Design the open-topped box for one battery's switchgear, against dust and dew. It stands in a sheet tray, 147 wide inside. Datum: middle of the tray's floor, x toward the tray's end wall at 403.6; the battery's stop ends at x = 49. A frame tube crosses at z = 96, over x = 175 to 205; the 2 mm lid goes under it.

- Through the floor: service plug at (195, 37), window 44 × 18, M4 screws 18 either side in y; M8 insulator screw at (286, -37).
- Contactor: feet at z = 14, screws at (237, 37) and (307, 37).
- Four power sockets: undersides at z = 49, x = 331 to 395, y = -20.5 to 53.5.
- Two battery cables: 16 mm grommets at y = ±37, z = 69.5, for a 2 mm wall.
- Lid gasket: 3 mm foam, squeezed to 2.

Screws are 4.2 mm tapping. Twenty a year.

Posts, ribs and cable holes in one insulating box, twenty times a year, point to printing. I use PA12, in a flame-retardant grade because of the fuses and contactor inside.

The box is 260 × 136 × 88 mm with 2 mm walls, from x = 141 to 401. That leaves the battery cables room in front. With gasket and a 4 mm lid it reaches 94, 2 mm under the tube.

Six posts take the lid's screws: one in each corner, and one in each long wall at x = 245, where it clears the contactor. Each is 11 mm thick up to the rim and 8.5 mm for 2 mm more; the lid stops on these tips, so at the posts the gasket is squeezed to 2 mm however hard the screws are driven.

Corner posts alone would not seal the long sides. Foam at about 0.05 MPa on two 2 mm rims pushes up with 0.2 N/mm, and a 2 mm plastic lid (E about 2300 MPa, I = 136 × 2³ / 12 = 91 mm⁴) would bow 5 × 0.2 × 246⁴ / (384 × 2300 × 91) = 46 mm under that over the 246 mm between corner screws. So it would simply lift the 1 mm that slackens the foam. The middle posts cut the longest stretch to 394 - 245 = 149 mm, but a 2 mm lid would still lift off the foam there. I therefore ask the lid's designer for 4 mm (I = 725 mm⁴) in place of 2, and for holes at (245, 61) and (245, -61) in lid and gasket, like those at the corners. If it ended at the middle posts, that lid would bow 5 × 0.2 × 149⁴ / (384 × 2300 × 725) = 0.8 mm; as it runs on over them, it lifts about 0.4 mm at most, which keeps over half the squeeze.

Two 12 mm posts lift the contactor to z = 14. Two 3 mm ribs, at x = 338 and 388, carry the sockets when a plug is pushed in.

The plug's and insulator's screws also hold the box to the tray. Two 3 mm drains let dew out.

The model, in FreeCAD:

```python
"""Switch case."""

import FreeCAD as App
import Part
from FreeCAD import Vector

LEAD_HOLE = 16
PLUG_X = 195
PLUG_PITCH = 24
PLUG_WINDOW = (44, 18)
POLE_Y = 37
POLE_Z = 69.5
CASE_X, CASE_SIZE, CASE_T = 271, (260, 136, 88), 2
CASE_POSTS = [(x, y * 61) for x in (CASE_X - 123, 245, CASE_X + 123) for y in (-1, 1)]  # the middle pair clears the contactor
GASKET_GAP = 2
CASE_LID_Z = CASE_SIZE[2] + GASKET_GAP
DRAINS, DRAIN_D = [(160, 0), (364, -50)], 3
CONTACTOR_X = 272
CONTACTOR_EARS = 35
CONTACTOR_Z = 14
INSULATOR_H = 60
BAR_Z = CASE_T + INSULATOR_H
BAR_T = 3.04
STUD_X = (258, 286)
TERMINALS = [(PLUG_X - PLUG_PITCH / 2, POLE_Y), (STUD_X[1], -POLE_Y)]
BRANCH_X = 363
BRANCH_Y = (-12, 7, 26, 45)
BRANCH_POLES = 25
BRANCH_Z = BAR_Z + BAR_T
LEAD_SOCKET_FOOT = 16
PLUG_SCREWS = [(0, -18), (0, 18)]


def rounded_box(length, width, height, radius, x, y, z=0):
    """A box with rounded upright edges, centred on x, y and standing on z."""
    box = Part.makeBox(length, width, height, Vector(x - length / 2, y - width / 2, z))
    upright = [e for e in box.Edges if e.BoundBox.ZLength > height / 2]
    return box.makeFillet(radius, upright)


def floor_holes():
    """Through tray and case alike; the service plug's link is pulled out downward."""
    holes = [rounded_box(*PLUG_WINDOW, CASE_T, 3, PLUG_X, POLE_Y)]
    for x, y in PLUG_SCREWS:
        holes.append(Part.makeCylinder(2.25, CASE_T, Vector(PLUG_X + x, POLE_Y + y, 0)))
    holes.append(Part.makeCylinder(4.5, CASE_T, Vector(*TERMINALS[1], 0)))
    for x, y in DRAINS:
        holes.append(Part.makeCylinder(DRAIN_D / 2, CASE_T, Vector(x, y, 0)))
    return holes


CONTACTOR_SCREWS = [(CONTACTOR_X + way * CONTACTOR_EARS, POLE_Y) for way in (-1, 1)]
SPINE_Y = (BRANCH_Y[0] - 7, BRANCH_Y[-1] + 7)

length, width, height = CASE_SIZE
holes = floor_holes()

part = rounded_box(length, width, height, 7, CASE_X, 0)
part = part.cut(rounded_box(length - 2 * CASE_T, width - 2 * CASE_T, height, 7 - CASE_T, CASE_X, 0, CASE_T))

added = []
for x, y in CASE_POSTS:
    added.append(Part.makeCylinder(5.5, height, Vector(x, y, 0)))
    added.append(Part.makeCylinder(4.25, CASE_LID_Z, Vector(x, y, 0)))  # the lid stops on these
for x, y in CONTACTOR_SCREWS:
    added.append(Part.makeCylinder(6, CONTACTOR_Z, Vector(x, y, 0)))
for x in (BRANCH_X - BRANCH_POLES, BRANCH_X + BRANCH_POLES):  # ribs under the sockets
    added.append(Part.makeBox(3, SPINE_Y[1] - SPINE_Y[0], BRANCH_Z - LEAD_SOCKET_FOOT, Vector(x - 1.5, SPINE_Y[0], 0)))
part = part.multiFuse(added).removeSplitter()

for x, y, z in [(x, y, CASE_LID_Z) for x, y in CASE_POSTS] + [(x, y, CONTACTOR_Z) for x, y in CONTACTOR_SCREWS]:
    holes.append(Part.makeCylinder(1.7, 12.5, Vector(x, y, z), Vector(0, 0, -1)))
for y in (-POLE_Y, POLE_Y):
    holes.append(Part.makeCylinder(LEAD_HOLE / 2, 6, Vector(CASE_X - length / 2 - 3, y, POLE_Z), Vector(1, 0, 0)))

result = part.cut(holes).removeSplitter()
Part.show(result)
```
